- Closes the top of a separatory funnel while it is shaken upside down.
- Datum: the socket's mouth. Socket NS 24/40: 24 mm at the mouth, 1:10, ground 42 mm deep.
- A screw cap with a 24.5 mm hole goes on from the cone's end and must stay captive. Its top lies 6 mm above the mouth.
- The cap's seat, at 35 degrees to the rim's plane, presses a 22 × 3.5 O-ring onto the socket's rim and onto this part, which must take about half of the cap's 100 N. Vapour pushes back with 23 N.
- A split ring, 3 mm thick with a 20.3 mm bore, clips on sideways above the cap. After 2.5 mm of the cap's rise it must lift this part out, with about 50 N.
- Top: 40 mm above the mouth at most.
- Solvents, acids, 0 to 110 °C, autoclave.
- 3,000 a year.

Glass in glass makes the seal, so the stopper is borosilicate 3.3 like standard ware. It is tooled and closed from tube, annealed, and its cone ground. Hollow, with walls of about 2 mm, it cools more evenly than a solid plug.

Above the 24 mm cone the shoulder slopes in, at 35 degrees to the axis, until it meets a 20 mm neck. With the cap's seat at 35 degrees to the rim's plane, tan² 35° = 0.49 of the cap's force presses the cone home: about 50 N against 23 N of vapour. Since the shoulder slopes inwards, nothing can land on the rim and hold a worn cone off its seat.

The flange's underside is at 11.5 mm: 6 for the cap, 3 for the split ring and 2.5 of free rise. At 25 mm across it can't pass the cap's 24.5 mm hole. A domed knob of 21 mm, up to 26 mm above the mouth, gives the fingers a grip.

The model, in FreeCAD:

```python
"""Stopper."""

from math import radians, sin, tan

import FreeCAD as App
import Part
from FreeCAD import Vector

JOINT_D, JOINT_L, JOINT_TAPER = 24, 40, 1 / 10
WALL = 2
STOPPER_SLOPE = 35  # of the cone's shoulder, from the axis
STOPPER_NECK_D, KNOB_D, KNOB_TOP = 20, 21, 26
FLANGE_D, FLANGE_FROM, FLANGE_TO = 25, 11.5, 15.2
STOPPER_NECK_FROM = (JOINT_D - STOPPER_NECK_D) / 2 / tan(radians(STOPPER_SLOPE))


def joint_r(z):
    """Radius of the ground joint, z above the socket's mouth."""
    return (JOINT_D + JOINT_TAPER * z) / 2


def turned(profile):
    """Solid of revolution about Z from points (r, z), or (r, z, corner radius)."""
    points = [Vector(p[0], 0, p[1]) for p in profile]
    edges = []
    last = points[-1]
    for i, corner in enumerate(points):
        if len(profile[i]) > 2:
            radius = profile[i][2]
            back = (points[i - 1] - corner).normalize()
            ahead = (points[(i + 1) % len(points)] - corner).normalize()
            half = back.getAngle(ahead) / 2
            inward = (back + ahead).normalize()
            start = corner + back * (radius / tan(half))
            middle = corner + inward * (radius / sin(half) - radius)
            end = corner + ahead * (radius / tan(half))
            edges.append(Part.LineSegment(last, start).toShape())
            edges.append(Part.Arc(start, middle, end).toShape())
            last = end
        else:
            edges.append(Part.LineSegment(last, corner).toShape())
            last = corner
    return Part.Face(Part.Wire(edges)).revolve(Vector(0, 0, 0), Vector(0, 0, 1), 360)


def stopper_outside(stock=0):
    """NS 24/40 cone, shoulder for the O-ring, neck, flange and domed knob."""
    neck, knob = STOPPER_NECK_D / 2, KNOB_D / 2
    return [(0, -JOINT_L), (joint_r(-JOINT_L) + stock, -JOINT_L, 1), (joint_r(0) + stock, -stock, 0.6), (neck, STOPPER_NECK_FROM, 2),
            (neck, FLANGE_FROM, 0.4), (FLANGE_D / 2, FLANGE_FROM, 0.8), (FLANGE_D / 2, FLANGE_TO - 0.8, 1.2), (knob, FLANGE_TO, 1),
            (knob, KNOB_TOP - 4.5, 3), (3, KNOB_TOP, 9), (0, KNOB_TOP)]


def stopper_room():
    bore = STOPPER_NECK_D / 2 - WALL
    return [(0, WALL - JOINT_L), (joint_r(-JOINT_L) - WALL, WALL - JOINT_L, 2), (joint_r(0) - WALL, -1, 3),
            (bore, STOPPER_NECK_FROM - 0.6, 3), (bore, KNOB_TOP - 5.4, 2), (2.4, KNOB_TOP - WALL, 7), (0, KNOB_TOP - WALL)]


stopper = turned(stopper_outside())
stopper = stopper.cut(turned(stopper_room()))  # hollow and closed at its foot

result = stopper
Part.show(result)
```
